Each of the two groups of output rectifiers in a 125 A supply sheds about 4 W into the board's copper, and this piece lifts that heat into the airstream. It stands on a 1.6 mm board in two slots, 3.6 × 1.2 mm, side by side 6 mm apart; take the point midway between them as datum, with x along the air. A live copper bar may cross overhead from x -1.75 to 0.75, its underside 8 mm up. Low parts cover the board upstream, up to 3 mm high, the lid is 28.8 mm up, and the space is free back to x -25. Two per supply makes 200,000 a year.

The heat arrives through solder, so the sink is copper, which conducts well and solders once tinned. A strip of 0.8 mm is folded into a hood, open at both ends so that air runs inside and out. Its walls are 21 mm long and reach from 3.5 to 27 mm above the board, which gives about 20 cm² and leaves the low parts free.

The feet are at the downstream end, where the live bar may cross. There the walls drop to a neck only 7 mm high, 1 mm below the bar, and the tall part stops 0.75 mm short of it.

Each foot is 3 mm wide, has shoulders that set the height on the board, and reaches 1.5 mm through it for soldering. The hood's weight lies about 10 mm upstream of the shoulders, and the feet have play in their slots, so a fixture must hold it down and level until the solder sets; otherwise it tips through the 0.5 mm gap onto the low parts. A progressive die cuts and folds the piece from one thickness of strip.

The model, in CadQuery:

```python
"""Rectifier sink. A hood of sheet copper, whose two feet are soldered in beside the rectifiers' drains."""

import cadquery as cq

T = 0.8  # copper strip, and the inside radius of its bends
BOARD_T = 1.6
LEAD_OUT = 1.5
BUS_ARCH = 8
COOLER_L = 21
COOLER_W = 6
COOLER_Z = (3.5, 27)
COOLER_FOOT = 3


def arch(width, height, r):
    """A block along the hood, standing on the feet's tips, with its top edges rounded."""
    return (
        cq.Workplane(origin=(x0, 0, tip))
        .box(shoulder - x0, width, height, centered=(False, True, False))
        .edges("|X and >Z")
        .fillet(r)
    )


def corner(x, z):
    """Selects the edge of the side profile at this corner."""
    return cq.selectors.NearestToPointSelector((x, 0, z))


(low, high), shoulder, tip = COOLER_Z, COOLER_FOOT / 2 + 0.5, -BOARD_T - LEAD_OUT
x0, x1 = -shoulder - 0.5 - COOLER_L, -shoulder - 0.5

hood = arch(COOLER_W + T, high - tip, 2 * T).cut(arch(COOLER_W - T, high - T - tip, T))

side = (
    cq.Workplane("XZ")
    .polyline([
        (x0, low), (-shoulder, low), (-shoulder, 0), (shoulder, 0), (shoulder, BUS_ARCH - 1),
        (x1, BUS_ARCH - 1), (x1, high), (x0, high),
    ])
    .close()
    .extrude(COOLER_W, both=True)
    .edges(corner(x0, low) + corner(-shoulder, low) + corner(shoulder, BUS_ARCH - 1))
    .fillet(1)
    .edges(corner(x1, BUS_ARCH - 1))
    .fillet(0.6)
)
foot = (
    cq.Workplane(origin=(0, 0, tip))
    .box(COOLER_FOOT, 2 * COOLER_W, 2 - tip, centered=(True, True, False))
    .edges("|Y and <Z")
    .fillet(0.6)
)

result = hood.intersect(side.union(foot))
```
